Petrol goes into this mower's tank through a neck welded to the tank's 1.5 mm steel lid, in a 45.2 mm hole. Taking the lid's upper face as zero, a bought M45 x 2 cap, 66 mm across, grips from 6 to 15 mm up and seals on the neck's top face at 15 mm. A flat rubber ring, 48.5 mm bore and 3 mm thick, lies on the lid round the neck and must grip it, because it seals the neck in the 2 mm cover sheet resting on the lid. A 30 mm can spout has to fit in, and we make 300 a year.

Thread, sealing face and weld spigot must share one axis, so I turn the neck from thick S235 tube in one piece. Steel also welds directly to the lid.

A 45 mm spigot, 1.5 mm long, fills the lid's thickness and locates the part. Above it a 50 mm flange, 3 mm high, stands on the lid. It stretches the 48.5 mm rubber ring by 1.5 mm, so the ring stays put and seals.

From 3 to 6 mm up the neck is relieved to 42 mm, just below the thread's root, so the threading tool runs out freely. The M45 x 2 thread then has 9 mm, four and a half turns, with a chamfered start. The 36 mm bore passes the spout and leaves a 3 mm wall at the relief. The thread is masked when the tank is painted.

CAD program (build123d, mm):

```python
"""Filler neck. Seats on the tank's lid at z = 0; M45 x 2 for the cap."""

from build123d import *

TANK_T = 1.5
NECK_D = 45
NECK_BORE = 36
NECK_FLANGE = (50, 3)
NECK_H = 15
NECK_THREAD = 9
NECK_RELIEF = 42


def turned(*points):
    """A solid of revolution about z, from its half section as (diameter, z)."""
    with BuildPart() as part:
        with BuildSketch(Plane.XZ):
            Polygon(*[(d / 2, z) for d, z in points], align=None)
        revolve(axis=Axis.Z)
    return part.part


(wide, thick), root = NECK_FLANGE, NECK_H - NECK_THREAD

result = turned((NECK_BORE, -TANK_T), (NECK_D, -TANK_T), (NECK_D, 0), (wide, 0), (wide, thick), (NECK_RELIEF, thick), (NECK_RELIEF, root), (NECK_D, root),
              (NECK_D, NECK_H - 1.5), (NECK_D - 3, NECK_H), (NECK_BORE, NECK_H))
```
